In a powered artificial hand, this first finger bone swings 80° toward the palm on a 3 mm knuckle pin, in a fork 10 mm wide; from that pin, z runs to the fingertip and y to the palm. A 1.5 mm thick drive link pushes a 3 mm pin at y −5.7, z −4.8, where two opening springs also hook on, 4.7 mm each side of the middle; a fixed 3 mm pin at y 4.7, z −4.0 holds a second 1.5 mm link, which crosses the bone to a 2 mm pin at y −3.0, z 35.6 in the next bone, itself hinged on a 3 mm pin at z 40 and open 7.2 mm wide. The bone stops the open finger against its neighbours' pins under a short 50 N push toward the back at z 67, and slides in a soft glove whose inside narrows from 15.5 mm across, 11.6 mm to the back and 10.8 mm to the palm at z 12.5 to 14.2, 7.8 and 7.7 mm at z 33; 600 are needed a year.

Two links run inside this bone, so I print it in PA12: a deep 1.9 mm slot costs nothing there, and leaves each link 0.2 mm a side. The pin holes are reamed.

The knuckle end is a 9.6 mm tongue for the 10 mm fork. Its eye takes bronze bushes of 4 mm outside and keeps a 2.4 mm wall round them, but only 1.7 mm where the springs' pockets pass below. The far tongue is 6.8 mm wide for the 7.2 mm opening.

Both stops are seats cut to the pins' own radius. A lobe beside the knuckle lands on the fixed 3 mm pin, and the far tongue's back lands on the 2 mm pin. There 50 N × 27 mm / 5.3 mm = 255 N presses on 4.9 × 2 mm, about 26 MPa. The lobe is worse off: at the knuckle the push makes 50 N × 67 mm = 3.35 N m, and the springs' pockets leave most of the lobe's seat only 3.4 mm wide and 2.8 mm high. I count on the drive link for about 270 N at 5.7 mm; the lobe then takes 305 N at 5.9 mm, about 32 MPa. Both stops suit a short push but not a lasting one. Alone, the lobe would take 570 N, as much as 60 MPa, and PA12 yields near 48, so the drive must park the open finger with its link still against the crank pin.

A rounded hood, 13 mm wide and 10.8 mm in radius, covers crank pin and spring hooks, so that the glove slides over them. Pockets beside the crank let the springs swing.

The part in CadQuery (millimetres):

```python
"""Proximal phalanx."""

import math
import cadquery as cq

FINGERS = {"Index": (-29, 86.5, 1, 40, "long"), "Middle": (-9, 90.5, 1.2, 43, "long"), "Ring": (11, 85, 4, 40, "long"), "Little": (31, 84.5, 3, 32, "short")}
KNUCKLE_RANGE = 80
LINK_PIN = 2
BUSH_D = 4
PRESS = 0.02
RUN = 0.03
LEAD_IN = 0.3
FINGER_PIN = 3
CRANK_R, CRANK_ANGLE = 7.5, 230  # angles run from the finger's axis toward the palm
ANCHOR_R, ANCHOR_ANGLE, LEVER_R, LEVER_ANGLE = 6.2, 130, 5.3, 214
NYLON_GRIP, NYLON_PLAY = 2 * PRESS, 2 * RUN  # a pin's seat in a phalanx is so much under its size, and its bearing so much over
SLOT_W = 1.9
FINGER_SPRING = (0.45, 3.6)
SIDES = (-1, 1)
CRANK_HOOK_X = 4.7
HOOK_GROOVE = (0.4, 0.8)
FINGER_HOOK_L = 1.7
KNUCKLE_EYE = 4.4
HEEL_ANGLE = 15
STOP_LOBE_R = 7.7
STOP_LOBE_ANGLE = 138
HOOD_R, HOOD_EDGE_R, HOOD_W, HOOD_ROUND, HOOK_ROOM, SWING_PLAY = 10.8, 9.5, 13, 0.8, 2.1, 0.25  # the knuckle's hood, at its crown and its edges
JOINT_EYE, SADDLE_ANGLE = 3.3, 3  # the middle joint; the lever pin's saddle and its stop each end so far from its middle
TONGUE_W = 9.6
SHOULDER = 8.2
MID_TONGUE_W = 6.8
CREASE_Y, CREASE_SLOPE = 5.4, 25  # the phalanx falls away at its root, where the skin folds
MID_SHOULDER = 7.4
TUNNEL = 5.8
LINK_BOW = 0.6
WALL_Y = -3.6
CHEEK_R = 4
GLOVE_T = 1.2
FINGER_N = 2.5
ROOTS = {"Index": (11.5, -9.4, 8.8), "Middle": (7.5, -8.9, 9.1), "Ring": (12.5, -9.1, 8.8), "Little": (11.5, -8.7, 9.3)}
ROOT_SECTION, KNUCKLE_SECTION = (-12.8, 12, 2.9), (-16, 15.5, 3.2)
TIP_ROWS = {"long": [(-18, 8.85, -10.1, 9.9), (-10, 8.4, -9.2, 9.1), (0, 7.9, -8.7, 8.5), (12, 7.2, -6.3, 8.9), (23, 6.7, -3.2, 10.6), (34, 6.2, 0.8, 12.8), (42.5, 5.8, 4, 14.4)],
            "short": [(-18, 9.4, -12, 11.4), (-10, 8.7, -9.7, 9.6), (0, 8.1, -8.7, 8.5), (9, 7.4, -6.7, 8.6), (17, 6.8, -4.2, 9.6), (25, 6.3, -1.2, 11), (33, 5.8, 1.8, 12.4)]}


def polar(r, angle, centre=(0, 0)):
    """A point (y, z) of a digit's side view, at an angle from +z toward +y."""
    return (centre[0] + r * math.sin(math.radians(angle)), centre[1] + r * math.cos(math.radians(angle)))


def even(rows, step):
    """Rows at even steps, on curves that pass through the given ones and never overshoot them."""
    steps = [math.hypot(b[0] - a[0], max(abs(v - u) for u, v in zip(a[1:5], b[1:5]))) for a, b in zip(rows, rows[1:])]
    rates = [[(v - u) / h for u, v in zip(a, b)] for a, b, h in zip(rows, rows[1:], steps)]
    slopes = [rates[0], *([2 * p * q / (p + q) if p * q > 0 else 0 for p, q in zip(a, b)] for a, b in zip(rates, rates[1:])), rates[-1]]
    out, count = [], max(round(sum(steps) / step), 6)
    for i in range(count + 1):
        s, k = i * sum(steps) / count, 0
        while k < len(steps) - 1 and s > steps[k]:
            s, k = s - steps[k], k + 1
        t, h = s / steps[k], steps[k]
        out.append([(1 + 2 * t) * (1 - t) ** 2 * a + t * (1 - t) ** 2 * h * p + t * t * (3 - 2 * t) * b + t * t * (t - 1) * h * q for a, b, p, q in zip(rows[k], rows[k + 1], slopes[k], slopes[k + 1])])
    return out


def oval(z, x0, x1, y0, y1, n):
    """A digit's section at z, as a back and a front half. n: 2 is an ellipse, 3 a full one."""
    fine = [cq.Vector((x1 - x0) / 2 * math.copysign(abs(math.cos(t)) ** (2 / n), math.cos(t)), (y1 - y0) / 2 * abs(math.sin(t)) ** (2 / n) * (0 < k < 200), 0) for k in range(201) for t in [k * math.pi / 200]]
    run = [0.0]
    for a, b in zip(fine, fine[1:]):
        run.append(run[-1] + (b - a).Length)
    half = [fine[0]]
    for k in range(1, 8):
        s = run[-1] * k / 8
        i = max(j for j, r in enumerate(run) if r <= s)
        half.append(fine[i] + (fine[i + 1] - fine[i]) * ((s - run[i]) / (run[i + 1] - run[i])))
    half.append(fine[-1])
    centre, pace = cq.Vector((x0 + x1) / 2, (y0 + y1) / 2, z), cq.Vector(0, run[-1] / 8, 0)
    return cq.Wire.assembleEdges([cq.Edge.makeSpline([centre + p * way for p in half], tangents=[pace * way, pace * -way], parameters=[float(k) for k in range(9)], scale=False) for way in (1.0, -1.0)])


def digit(rows, wall=0.0, step=4.0):
    """A smooth solid along z through rows (z, x0, x1, y0, y1, n), less wall all round."""
    near = [(rows[max(k - 1, 0)], rows[min(k + 1, len(rows) - 1)]) for k in range(len(rows))]
    rows = [[r[0], *(r[i] + wall * math.hypot(1, (b[i] - a[i]) / (b[0] - a[0])) * (1 if i % 2 else -1) for i in range(1, 5)), r[5]] for r, (a, b) in zip(rows, near)]
    return cq.Solid.makeLoft([oval(*r) for r in even(rows, step)])


def finger_rows(rows, shift=0):
    return [(z + shift, -half, half, back, front, FINGER_N) for z, half, back, front in rows]


def root_rows(name):
    """A finger from under its knuckle to its tip, in the finger's frame."""
    *_, length, tip = FINGERS[name]
    return [(-HOOD_R, *ROOTS[name][1:], *KNUCKLE_SECTION), (*ROOTS[name], *ROOT_SECTION), *finger_rows(TIP_ROWS[tip][1:], length)]


def pin_hole(body, at, d, width=None):
    """Cuts a hole across a digit, at a point of its side view, with a lead-in on both faces of that width."""
    body = body.cut(cq.Workplane("YZ", origin=(-30, 0, 0)).center(*at).circle(d / 2).extrude(60))
    if width:
        for side in SIDES:
            body = body.cut(lead_in(d, cq.Vector(side * width / 2, *at), cq.Vector(-side, 0, 0)))
    return body


def lead_in(d, mouth, inward):
    """The chamfer at the mouth of a hole."""
    return cq.Workplane(obj=cq.Solid.makeCone(d / 2 + LEAD_IN, d / 2, LEAD_IN, mouth, inward))


def tongue(end):
    """The end of a phalanx that goes into a fork, with its edges broken."""
    return end.faces("|X").edges().chamfer(LEAD_IN)


def outline(points, width):
    """A side view, a polygon, as a block of that width about the digit's middle."""
    return cq.Workplane("YZ", origin=(-width / 2, 0, 0)).polyline(points).close().extrude(width)


CRANK, ANCHOR = polar(CRANK_R, CRANK_ANGLE), polar(ANCHOR_R, ANCHOR_ANGLE)


def lever(length):
    """Where a finger's coupling link pushes its distal phalanx."""
    return polar(LEVER_R, LEVER_ANGLE, (0, length))


def knuckle_tongue():
    """The eye, a lobe that stops the open finger on the anchor pin, and a heel that meets that pin just past the fist."""
    heel = ANCHOR_ANGLE - KNUCKLE_RANGE - HEEL_ANGLE
    return (
        cq.Workplane("YZ", origin=(-TONGUE_W / 2, 0, 0))
        .moveTo(*polar(STOP_LOBE_R, 270))
        .threePointArc(polar(STOP_LOBE_R, 180), polar(STOP_LOBE_R, STOP_LOBE_ANGLE))
        .lineTo(*polar(KNUCKLE_EYE, ANCHOR_ANGLE))
        .threePointArc(polar(KNUCKLE_EYE, 90), polar(KNUCKLE_EYE, heel))
        .lineTo(*polar(ANCHOR_R + LINK_PIN, heel))
        .lineTo(CREASE_Y - 0.2, SHOULDER + 1)
        .lineTo(-STOP_LOBE_R, SHOULDER + 1)
        .close()
        .extrude(TONGUE_W)
        .edges(cq.selectors.NearestToPointSelector((0, *polar(KNUCKLE_EYE, heel))))
        .fillet(1.2)
    )


def joint_tongue(length):
    """The eye of the middle joint, with a seat in its back that stops the lever pin when the finger is open."""
    joint, shoulder, angle = (0, length), length - MID_SHOULDER, LEVER_ANGLE - SADDLE_ANGLE
    return (
        cq.Workplane("YZ", origin=(-MID_TONGUE_W / 2, 0, 0))
        .moveTo(*polar(JOINT_EYE, angle, joint))
        .lineTo(*polar(8, angle, joint))
        .lineTo(-5, shoulder - 1)
        .lineTo(6.3, shoulder - 1)
        .lineTo(*polar(9.5, 141, joint))
        .lineTo(3, length - 3.9)
        .lineTo(3, length - math.sqrt(JOINT_EYE**2 - 3**2))
        .threePointArc(polar(JOINT_EYE, -15, joint), polar(JOINT_EYE, angle, joint))
        .close()
        .extrude(MID_TONGUE_W)
    )


def knuckle_barrel():
    """What a knuckle's hood is cut from: a crowned drum about the pin, which runs straight on into the phalanx."""
    half, edge = HOOD_W / 2, HOOD_EDGE_R
    section = (
        cq.Sketch()
        .arc((-half, -edge), (0, -HOOD_R), (half, -edge))
        .segment((half, 0))
        .segment((-half, 0))
        .close()
        .assemble()
        .vertices("<Y")
        .fillet(HOOD_ROUND)
        .reset()
    )
    drum = cq.Workplane("XY").placeSketch(section).revolve(90, (0, 0, 0), (1, 0, 0))
    return drum.union(cq.Workplane("XY").placeSketch(section).extrude(SHOULDER + 2))


def knuckle_hood():
    """The glove slides on it: it covers crank, pin and hooks."""
    flank = WALL_Y - SWING_PLAY
    return (
        knuckle_barrel()
        .intersect(outline([(flank, -6.4), (CRANK[0], -STOP_LOBE_R - 0.4), (-HOOD_R - 1, -STOP_LOBE_R - 0.4), (-HOOD_R - 1, 2 * SHOULDER), (flank, 2 * SHOULDER)], 2 * HOOD_W))
        .cut(cq.Workplane("YZ", origin=(-HOOD_W, 0, 0)).circle(CHEEK_R + 0.7).extrude(2 * HOOD_W))
    )


def spring_rooms(side):
    """What a spring sweeps beside the crank, on one side: its coils, and its hook."""
    half, start = FINGER_SPRING[1] / 2 + SWING_PLAY, FINGER_HOOK_L - SWING_PLAY
    corner = lambda along, across_, angle: polar(across_, angle + 90, polar(along, angle, CRANK))
    coils = [corner(start, half, 180), corner(12, half, 180), corner(14, -half, 180 - KNUCKLE_RANGE), corner(start, -half, 180 - KNUCKLE_RANGE), CRANK]
    hook = [corner(along, across_, CRANK_ANGLE - 25) for along, across_ in ((0, HOOK_ROOM), (6, HOOK_ROOM), (6, -4), (-HOOK_ROOM, -4), (-HOOK_ROOM, 0))]
    coil_plane = cq.Workplane("YZ", origin=(side * (CRANK_HOOK_X - half), 0, 0))
    hook_plane = cq.Workplane("YZ", origin=(side * (CRANK_HOOK_X - HOOK_GROOVE[1] / 2), 0, 0))
    return [
        coil_plane.polyline(coils).close().extrude(side * HOOD_W),
        hook_plane.polyline(hook).close().extrude(side * HOOD_W),
        hook_plane.moveTo(*CRANK).circle(HOOK_ROOM).extrude(side * HOOD_W),
    ]


finger = "Ring"

length = FINGERS[finger][3]
joint, shoulder = (0, length), length - MID_SHOULDER

phalanx = (
    outline([(-20, SHOULDER), (CREASE_Y, SHOULDER), polar(17, CREASE_SLOPE, (CREASE_Y, SHOULDER)), (20, shoulder), (-20, shoulder)], 40)
    .cut(outline([(-HOOD_R - 3, SHOULDER), (-HOOD_R - 0.2, SHOULDER), (-HOOD_R - 3, 2 * SHOULDER)], 40))  # its back runs down to the hood
    .union(knuckle_hood())
    .intersect(cq.Workplane(obj=digit(root_rows(finger)[:4], GLOVE_T + 0.05)))
)

# tongue in the knuckle bracket, under the hood; it keeps its width on the side where the crank pin bears
phalanx = phalanx.union(tongue(knuckle_tongue()))
for side in SIDES:
    for room in spring_rooms(side):
        phalanx = phalanx.cut(room)

# tongue in the distal phalanx, with a seat in its back that stops the lever pin when the finger is open
phalanx = phalanx.union(tongue(joint_tongue(length)))
phalanx = phalanx.cut(outline([(-12, -12), (12, -12), (12, SHOULDER), (TUNNEL + LINK_BOW, SHOULDER), (TUNNEL, shoulder), (12, shoulder), (12, length + 5), (-TUNNEL, length + 5), (-TUNNEL, -1.5), (-12, -3.5)], SLOT_W))

phalanx = pin_hole(phalanx, ANCHOR, FINGER_PIN + NYLON_PLAY)
phalanx = pin_hole(phalanx, lever(length), LINK_PIN + NYLON_PLAY)
phalanx = pin_hole(phalanx, (0, 0), BUSH_D, TONGUE_W)
phalanx = pin_hole(phalanx, CRANK, FINGER_PIN - NYLON_GRIP, 2 * CRANK_HOOK_X - HOOK_GROOVE[1])
phalanx = pin_hole(phalanx, joint, FINGER_PIN + NYLON_PLAY, MID_TONGUE_W)

result = phalanx
```
